Datum: the machine's centreline (x, positive toward the drive side) and the floor.

- Job: closes the back of a welding positioner's frame, ties its two side plates together and carries the control cabinet.
- Side plates: inner faces at x ±326 mm, 8 mm thick, rear edges up to 705 mm high.
- Base rails: ends from x ±305 to ±355, tops at 106 mm.
- Cabinet, about 20 kg: M6 screws at x −175 and +85, heights 285 and 585 mm, put in from behind.
- Its cable glands point through the wall at height 235 mm, x −185, −145, −105 and −65. The largest is 28 mm across corners.
- Insulating bushes for a welding terminal: 32 mm square spigot with 6 mm corners, at x 297, height 630 mm. They must not turn.
- Cable clip: M6 at x 260, height 132 mm.
- 40 a year.

One sheet can be shear panel, cover and cabinet mount together. I cut it by laser from 3 mm S235 and weld it to plates and rails. The thickness suits welding and gives M6 blind rivet nuts a firm grip; the cabinet's weight alone would need less.

The sheet is 710 mm wide, flush with the rails' outsides, and 624 mm high. It starts 56 mm above the floor, so it laps the rail ends by 50 mm. The top edge would be limp, so it is folded forward by 45 mm. That flange is 640 mm long and slides in between the side plates with 6 mm at each end.

Five countersunk holes take the rivet nuts. Four 34 mm holes clear the glands and leave 6 mm of metal between them. The terminal's hole is a 32.4 mm square, so the bushes are keyed against turning.

The part in CadQuery (millimetres):

```python
"""Rear wall. Origin on its rear face, on the machine's centreline and 368 mm above the floor; y runs up and z forward."""

from math import sqrt
import cadquery as cq

RIVET_NUT_D = 9
RIVET_NUT_HEAD = 10
RAIL_W = 50
RAIL_H = 100
RAIL_X = 330
FOOT_T = 6
BASE_TOP = FOOT_T + RAIL_H
PLATE_T = 8
PLATE_IN = RAIL_X - PLATE_T / 2
WALL_T, WALL_W, WALL_H, WALL_FLANGE = 3, 2 * RAIL_X + RAIL_W, 624, 45
WALL_Z = BASE_TOP - RAIL_W + WALL_H / 2
WALL_FLANGE_L = 2 * PLATE_IN - 12
STUD_AT = (297, 630)
BUSH_R = 6
BUSH_SPIGOT_W = 32
BUSH_PLAY = 0.4
WALL_CLIP = (260, 132)
CABINET_AT = (-45, 420)
CABINET_SCREWS = [(x, y) for x in (-130, 130) for y in (-135, 165)]
GLAND_Y, POWER_GLAND, SIGNAL_GLANDS = -185, 100, (60, 20, 140)  # the last of the small ones is for the frame's earth wire
GLAND_ACCESS_D = 34


def on_wall(x, y):
    """A place on the cabinet's back, in the rear wall's coordinates."""
    return (CABINET_AT[0] - x, CABINET_AT[1] + y - WALL_Z)


WALL_NUTS = [*[on_wall(*place) for place in CABINET_SCREWS], (WALL_CLIP[0], WALL_CLIP[1] - WALL_Z)]

# top flange, folded forward with inside radius WALL_T
edge = WALL_H / 2
bend = 2 * WALL_T
flat_top = edge - bend
mid = sqrt(0.5)
flange = (
    cq.Workplane("YZ")
    .moveTo(flat_top, 0)
    .threePointArc((flat_top + bend * mid, bend - bend * mid), (edge, bend))
    .lineTo(edge, WALL_FLANGE)
    .lineTo(edge - WALL_T, WALL_FLANGE)
    .lineTo(edge - WALL_T, bend)
    .threePointArc((flat_top + WALL_T * mid, bend - WALL_T * mid), (flat_top, WALL_T))
    .close()
    .extrude(WALL_FLANGE_L / 2, both=True)
)

wall = (
    cq.Workplane("XY")
    .center(0, -bend / 2)
    .box(WALL_W, WALL_H - bend, WALL_T, centered=(True, True, False))
    .union(flange)
)

# rivet nuts, sunk into the rear face; this plane's x runs along the wall's y
wall = (
    wall.copyWorkplane(cq.Workplane("YX"))
    .pushPoints([(y, x) for x, y in WALL_NUTS])
    .cskHole(RIVET_NUT_D, RIVET_NUT_HEAD, 90)
)

wall = (
    wall.copyWorkplane(cq.Workplane("XY", origin=(0, 0, WALL_T)))
    .pushPoints([on_wall(x, GLAND_Y) for x in (POWER_GLAND, *SIGNAL_GLANDS)])
    .hole(GLAND_ACCESS_D)
)

# keys the return stud's bushes
bush_hole = (
    cq.Workplane("XY", origin=(STUD_AT[0], STUD_AT[1] - WALL_Z, 0))
    .rect(BUSH_SPIGOT_W + BUSH_PLAY, BUSH_SPIGOT_W + BUSH_PLAY)
    .extrude(WALL_T)
    .edges("|Z")
    .fillet(BUSH_R)
)

result = wall.cut(bush_hole)
```
